Three of a hexacopter's six rotors turn anticlockwise seen from above, and each needs a propeller that lifts 24 N at 7,200 rpm for no more than 0.5 N m. It sits on a flat 20 mm seat with an M6 stud that rises 24 mm, under a cone washer 2.5 mm high and a lock nut 7 mm high; the next rotor's axis is 405 mm away and carries a propeller of the same size. It flies outdoors, in smoke and drizzle, and the maker needs 300 a year.

The rotor spacing of 405 mm limits the diameter. I take 381 mm, which leaves 24 mm between the discs.

Beech with its grain along the blades is light and strong enough. The tips move at 144 m/s, so the pull at the root is below 720 × 144² / 2 = 7.5 MPa. Each blade's 12 N, taken at 70% of the radius, bends the section at radius 38 mm with about 13 MPa. Beech stands several times the sum.

The blade angle falls from 18° near the hub to 6° at the tip, so that the outer half advances about 130 mm a turn all along. The chord is widest, 31 mm, between radii 60 and 90 mm.

I rout the propeller from both sides of a plank. The hub keeps the plank's two flat faces, 11 mm apart, as seats, and 3.5 mm of stud remains above the nut. Paint keeps moisture out.

Routing alone doesn't balance it, since wood is uneven: a blade 1% heavier than the other pulls the shaft sideways with about 5 N at 7,200 rpm. So I have each painted propeller balanced to within 1 g mm, with lacquer on the lighter blade, which leaves 0.6 N. A hidden flaw in the grain could still throw a blade, so each is then spun at 8,600 rpm behind a guard, where the blades pull 1.4 times as hard as at 7,200 rpm. Any that cracks is scrapped.

CAD program (CadQuery, mm):

```python
"""Propeller CCW."""

import math
import cadquery as cq

PROP_D, PROP_HUB, PROP_BORE = 381, 11, 6.1
BLADE = [  # radius, chord, thickness, pitch angle, how far the thickness is carried toward the leading edge
    (0, 27, 17, 0, 0), (8, 24, 16, 0, 0), (16, 20, 12, 10, 0.15), (25, 21, 8, 18, 0.3), (38, 27, 5.8, 18, 0.45), (60, 31, 4.8, 16, 0.5),
    (90, 31, 4.2, 13, 0.5), (120, 27, 3.7, 10, 0.5), (150, 21, 3.1, 8, 0.5), (175, 16, 2.6, 7, 0.45), (PROP_D / 2, 11, 2.2, 6, 0.4)]


def polar(angle, r, across=0):
    a = math.radians(angle)
    return r * math.cos(a) - across * math.sin(a), r * math.sin(a) + across * math.cos(a)


def blade_section(x, chord, thick, angle, nose, lead):
    """The aerofoil across x, with its leading edge raised and toward lead * y."""
    def point(k):
        c, s = lead * math.cos(k * math.pi / 8), math.sin(k * math.pi / 8)
        y, z = polar(angle, chord / 2 * c, thick / 2 * (s * (1 + nose * c) + nose * (s * s - 0.6)))
        return cq.Vector(x, lead * y, PROP_HUB / 2 + z)

    def side(start, end):
        slopes = [(point(k + h) - point(k)) * (1 / h) for k, h in ((start, 0.02), (end, -0.02))]
        return cq.Edge.makeSpline([point(k) for k in range(start, end + 1)], tangents=slopes, parameters=list(range(end - start + 1)), scale=False)
    return cq.Wire.assembleEdges([side(0, 8), side(8, 12), side(12, 16)])


def blade_row(r):
    """The table's values at a radius, faired over 5 mm to each side."""
    def straight(x):
        a, b = next(((a, b) for a, b in zip(BLADE, BLADE[1:]) if x <= b[0]), BLADE[-2:])
        return [u + (v - u) * (x - a[0]) / (b[0] - a[0]) for u, v in zip(a[1:], b[1:])]
    return [sum(values) / 5 for values in zip(*(straight(abs(r + k * 2.5)) for k in range(-2, 3)))]


stations = [k * PROP_D / 48 for k in range(-24, 25)]
blades = cq.Solid.makeLoft([blade_section(x, *blade_row(x), math.copysign(1, x)) for x in stations])
propeller = (
    cq.Workplane(obj=blades)
    .intersect(cq.Workplane().box(2 * PROP_D, PROP_D, PROP_HUB, centered=(True, True, False)))  # the hub keeps the plank's two faces
    .cut(cq.Workplane().cylinder(3 * PROP_HUB, PROP_BORE / 2))
)

result = propeller  # then painted, balanced to 1 g mm and proof-spun at 8,600 rpm
```
